A solenoid coil slides over a steel tube, and this piece holds it there. Distances run outward from the coil's outer face.

- Tube: 22 mm across, threaded M22 x 1.5 from 10 to 19 mm. There it steps down to a 12.5 mm nose that ends at 23.5 mm.
- A hand pin lies flush in the nose's end. A rod must reach it, but knocks must not.
- An O-ring 22 x 2 lies on the tube against the coil. It has to seal on both at once, against coolant.
- Tightened with 4 Nm, which clamps the coil with about 0.9 kN. It comes off whenever a coil is changed, often with oily hands.
- The coil runs hot all day.
- Room: 40 mm across, 35 mm long.
- 100,000 a year.

The clamp force is small for a thread this wide: 0.9 kN over 9 mm of M22 is about 3 MPa in shear, counting half the cylinder as material. Glass-filled PA6 carries that warm, doesn't rust, and comes from the mould with its thread on an unscrewing core.

At the mouth a 45° chamfer, 2.55 mm a side, presses the O-ring on coil and tube together. The thread's bore is 21 mm deep, so the tube's step at 19 mm never touches the floor and the nut always bears on the coil.

The end wall has a 13 mm hole for the nose. With 24 mm of length the nut stands 0.5 mm past the pin, which guards it and leaves it open to a rod.

Outside it is about 30 mm across, 4 mm thick round the thread. Sixty-four grooves, which deepen from 0.5 to 0.7 mm toward the tip, give oily hands a grip; they run out at the tip, so the mould needs no slides for them.

The model, in build123d:

```python
"""Coil nut."""

from math import radians, tan
from build123d import *

DRAFT = 0.6
SLOPE = tan(radians(DRAFT))
TUBE_D = 22
NUT_THREAD_X = 57
COIL_L = 47
NUT_D, NUT_L, NUT_TIP_D, NUT_CONE_L, NUT_HOLE_D = 30, 24, 24, 5, 13
NUT_COLLAR_L, NUT_RIBS, NUT_RIB_DEPTH = 6.5, 64, 0.5
NUT_DEPTH, NUT_SEAL_LEG = 21, 2.8  # the chamfer presses an O-ring 22 x 2 on both coil and tube


def half_section(points):
    """The face between (x, diameter) points, to revolve about x."""
    return Face(Wire.make_polygon([(x, d / 2) for x, d in points]))


cone_x = NUT_L - NUT_CONE_L
with BuildPart() as nut:
    revolve(half_section([(0, NUT_D + SLOPE * cone_x), (cone_x, NUT_D - SLOPE * cone_x), (NUT_L, NUT_TIP_D), (NUT_L, NUT_HOLE_D),
                          (NUT_DEPTH, NUT_HOLE_D), (NUT_DEPTH, TUBE_D), (NUT_THREAD_X - COIL_L, TUBE_D), (NUT_THREAD_X - COIL_L, TUBE_D + 0.3),
                          (NUT_SEAL_LEG - 0.25, TUBE_D + 0.5), (0, TUBE_D + 2 * NUT_SEAL_LEG)]), Axis.X)
    fillet([face.outer_wire().edge() for face in nut.faces().filter_by(Axis.X).sort_by(Axis.X)[-2:]], 1)
    with BuildPart(mode=Mode.PRIVATE) as groove:
        with BuildSketch(Plane(Plane.YZ.offset(NUT_COLLAR_L).location * Pos(Y=NUT_D / 2 - NUT_RIB_DEPTH) * Rot(X=2 * DRAFT))):
            Rectangle(2, 2, rotation=45, align=Align.MIN)
        extrude(amount=NUT_L)
    add([Rot(X=k * 360 / NUT_RIBS) * groove.part for k in range(NUT_RIBS)], mode=Mode.SUBTRACT)

result = nut.part
```
